A servo motor on an aluminium belt housing slides 2 mm each way to tension its belt, and is loosened again at each belt change. Two of these parts, one on each side of the motor's shaft, sit under the housing's 6 mm roof and take the motor's four M5 × 25 screws, which pass a 10 mm motor flange and stand 63.6 mm apart along each part. The slot for each is 14.4 mm wide and 74 mm long, with 5 mm corner radii. An M4 screw through the housing's end, level with a point 4 mm below the roof and midway between the M5 screws, must draw the outer one along and hold it against the belt, whose working pull is 380 N at peak torque. With two to a motor and six motors to a machine, 1,200 are needed yearly.

Threads that are loosened and tightened again should not be in the aluminium housing, and they must move with the motor. A steel bar does both.

It is cut by laser from 8 mm S235, 10 mm wide and 73.6 mm long, with ends of 5 mm radius that match the slot. In the 14.4 mm slot it has 2.2 mm to each side, enough for the motor's travel. It cannot turn, so the screws can be tightened from outside with nothing to hold.

The two M5 threads go through all 8 mm, and a 25 mm screw fills them after the flange and roof. The M4 thread crosses the bar at mid-height, 4 mm from the roof, with 2 mm of steel above and below. Every bar has it, so either one fits either slot.

The model, in CadQuery:

```python
"""Nut bar. Lies along y. The tension screw draws the outer bar, and with it the motor, toward the housing's end, and stays as a stop against the belt's pull."""

from math import sqrt
import cadquery as cq

BAR_W = 10
BAR_T = 8
MOTOR_PCD = 90
BAR_SPAN = MOTOR_PCD / sqrt(2)

bar = (
    cq.Workplane("XY")
    .slot2D(BAR_SPAN + BAR_W, BAR_W, 90)
    .extrude(BAR_T)
    .faces(">Z")
    .workplane(origin=(0, 0, BAR_T))
    .pushPoints([(0, -BAR_SPAN / 2), (0, BAR_SPAN / 2)])
    .hole(5)
)
bar = bar.cut(
    cq.Workplane("YZ", origin=(-BAR_W / 2, 0, BAR_T / 2)).circle(4 / 2).extrude(BAR_W)
)

result = bar
```
